This plate carries the frame of an air-powered hold-down clamp and bolts it to a flat fixture with M10 bolts. Three upright plates, each with a foot 55 x 11.5 mm, are welded on top. The middle one stands on the centre line. The outer two have their inner faces 76 mm apart, and their feet start 91 mm behind the front of the middle foot. The middle foot needs 7 mm for a bead along both sides and round its rear end; the outer feet need 6 mm along both sides and round their front ends. The clamped work lifts the middle plate with 17.7 kN acting 6 mm ahead of its foot, or 4.5 kN acting 117.5 mm ahead. Spatter and oil are normal. The shop needs 1,500 a year.

The job is a flat plate that can be welded, so it is laser cut from 12 mm S355 and drilled in a jig.

The width follows from the outer feet: 76 + 2 x 11.5 = 99 mm over the plates, plus two 6 mm beads, is 111. I make it 112. The length is 147 mm, which ends flush with the outer feet and starts 1 mm ahead of the middle one.

Four 10.5 mm holes take the M10 bolts. The front pair sits 16 mm from the front edge, close to the lifting force, and 74 mm apart. If it took all the load about the rear edge, each bolt would carry 17.7 x 152 / 131 / 2 = 10.3 kN. The rear pair is 40 mm apart, between the outer plates, where a 16 mm socket head clears the beads by 4 mm.

The model, in build123d:

```python
"""Base."""

from build123d import *

EDGE = 0.5
BASE_L, BASE_W, BASE_T, BASE_R = 147, 112, 12, 2
MOUNT_D = 10.5  # for M10 fixture bolts
FRONT_MOUNT = (16, 37)
REAR_MOUNT = (112, 20)  # between the outer plates, ahead of the air cylinder that they carry
MOUNTS = [(x, side * y) for x, y in (FRONT_MOUNT, REAR_MOUNT) for side in (-1, 1)]

with BuildPart() as base:
    with BuildSketch():
        RectangleRounded(BASE_L, BASE_W, BASE_R, align=(Align.MIN, Align.CENTER))
    extrude(amount=BASE_T)
    with Locations(*[(x, y, BASE_T) for x, y in MOUNTS]):
        CounterSinkHole(MOUNT_D / 2, MOUNT_D / 2 + EDGE, counter_sink_angle=90)

result = base.part
```
